In a robot's head, a touchscreen lies under a cover with a cut window. Seen from above, the window's raw edge and the foam seal beneath it would show; this piece hides them.

Datum: the screen's glass.

- Window: 222 x 141 mm, corners 3 mm radius, in a cover 2.5 mm thick. The cover's outer face is 4.5 mm above the glass. The window's long sides lean 3 degrees from square to the glass.
- Foam seal: between glass and cover, 2 mm when squeezed, with an opening of 223 x 142 mm.
- Picture: 217 x 136 mm, centred; at most 0.2 mm of an edge may be hidden.
- It must not press on the glass, which senses touch, or stand above the cover, where cloths would catch.
- Wiped daily.
- Quantity: 200 a year.

Between the window and the picture there is 2.5 mm on each side, so this is a thin frame. Its outside is 221 x 140 mm, leaving 0.5 mm all round for adhesive, and its inside is 217.6 x 136.6 mm, 0.6 mm more than the picture each way. That makes the wall 1.7 mm.

Height is set by two faces it must not touch or pass. It starts 0.3 mm above the glass, so a finger on the rim does not register as a touch. It ends 0.2 mm below the cover's face, so a cloth passes over it. That gives 4 mm, enough to cover both the cut edge and nearly all of the foam.

The sides lean 3 degrees with the window, which a frame cut from flat sheet would not do. Printed in black PA12 powder, the lean costs nothing, and 200 a year would not repay a mould. It is glued to the cover only, so the screen can come out without it.

Both gaps allow for the printing. Powder printing holds about 0.3%, which is 0.7 mm either way on this length. With only 0.1 mm all round for adhesive, a frame that came out large would not go into the window; this one, at 221.7 mm, still does. With an inside of the picture's own size, a frame that came out small would hide 0.3 mm of the picture's edge, where 0.2 mm is allowed; this one hides less than 0.1 mm. Shims centre it in the window while a black, gap-filling adhesive sets.

CAD program (FreeCAD, mm):

```python
"""Screen bezel. Lines the cover's window down to just above the glass.

z runs along the window's sides. The glass lies about 20.5 above the origin, tilted 3 degrees about x.
"""

import FreeCAD as App
import Part
from FreeCAD import Vector

WALL = 2.5
BOND = 0.5  # glue line, wide enough for a frame that is printed 0.3% large
PLATEAU = App.Placement(Vector(0, 0, 25), App.Rotation(Vector(1, 0, 0), 3))
SCREEN_WINDOW, SCREEN, SCREEN_GASKET_T, SQUEEZE, BEZEL_W = (222, 141), (234, 152, 14), 3, 1, 2.2  # the last leaves 0.3 beside the picture, for a frame printed small
GLASS = PLATEAU * App.Placement(Vector(0, 0, -WALL - SCREEN_GASKET_T + SQUEEZE), App.Rotation())  # the screen's face, which squeezes its gasket


def centred_box(width, depth, height):
    return Part.makeBox(width, depth, height, Vector(-width / 2, -depth / 2, 0))


def rounded_box(width, depth, height, radius):
    box = centred_box(width, depth, height)
    return box.makeFillet(radius, [e for e in box.Edges if e.BoundBox.ZLength > height / 2])


outer = rounded_box(*[v - 2 * BOND for v in SCREEN_WINDOW], 60, 3)
inner = rounded_box(*[v - 2 * BEZEL_W for v in SCREEN_WINDOW], 60, 1)
slab = centred_box(*SCREEN[:2], 4)
slab = slab.transformed((GLASS * App.Placement(Vector(0, 0, 0.3), App.Rotation())).toMatrix())
bezel = outer.cut(inner).common(slab)

result = bezel
Part.show(result)
```
